- Insulates one coil side from the laminated stator of a 300 V servo motor.
- The slot, measured from the motor's axis: 8.7 wide at radius 34, 12.9 wide at radius 45.7, straight flanks, R1.5 corners at the floor. It opens to the bore through a 2.4 gap between tooth tips.
- The stack is 129 long, with sharp sheet edges at both ends.
- The slot must hold 64 wires of 1.06 mm. A separate wedge, lying inside the liner, closes the side toward the bore.
- The winding runs near 113 °C and trips at 145 °C; resin fills the slot afterwards.
- 18 in each motor, 54,000 a year.

The winding can reach 145 °C before it trips, so the liner is a class F polyester laminate, good for 155 °C. It is hot-formed as a long channel and cut to length.

The channel follows the slot's flanks and floor, and stays open toward the bore so that the coil can be drawn in. Its edges stop 0.1 mm short of the tooth tips, where the wedge laps inside them.

At 0.35 mm thick it takes about 12 mm² of a 125 mm² slot, a tenth of the room for copper. The outer corners match the slot's R1.5, so the liner lies against the iron and leaves no air pocket to hold back heat. It is 135 mm long: 3 mm stands out at each end and keeps the wires off the edges of the end sheets.

The part in build123d (millimetres):

```python
"""Slot liner."""

import math
from build123d import *

DRAFT = 1.5
SHEET = 0.5
SHEETS = 258
STACK_L = SHEET * SHEETS
SLOTS = 18
TOOTH_W = 3.2
SLOT_TOP = 34
SLOT_FLOOR = 45.7
SLOT_R = 1.5
SLOT_PITCH = 360 / SLOTS
LINER_T, LINER_OVER, LINER_TOP = 0.35, 3, SLOT_TOP + 0.1


def lean(depth, angle=DRAFT):
    return depth * math.tan(math.radians(angle))


def profile(*points, plane=Plane.XZ):
    """A face through corners (u, v), or (u, v, radius) where they are rounded."""
    with BuildSketch(plane) as face:
        Polygon(*[p[:2] for p in points], align=None)
        for u, v, radius in (p for p in points if len(p) == 3):
            fillet(face.vertices().sort_by_distance((u, v))[0], radius)
    return face.sketch


def slot_half_width(x, inset=0.0):
    """Between parallel teeth, inset from their flanks."""
    return lean(x, SLOT_PITCH / 2) - (TOOTH_W / 2 + inset) / math.cos(math.radians(SLOT_PITCH / 2))


def slot_corners(top, inset=0.0):
    floor = SLOT_FLOOR - inset
    narrow, wide = slot_half_width(top, inset), slot_half_width(floor, inset)
    return [(top, -narrow), (floor, -wide, SLOT_R - inset), (floor, wide, SLOT_R - inset), (top, narrow)]


with BuildPart() as liner:
    with BuildSketch():
        add(profile(*slot_corners(LINER_TOP), plane=Plane.XY))
        add(profile(*slot_corners(SLOT_TOP, LINER_T), plane=Plane.XY), mode=Mode.SUBTRACT)
    extrude(amount=STACK_L + 2 * LINER_OVER)

result = liner.part
```
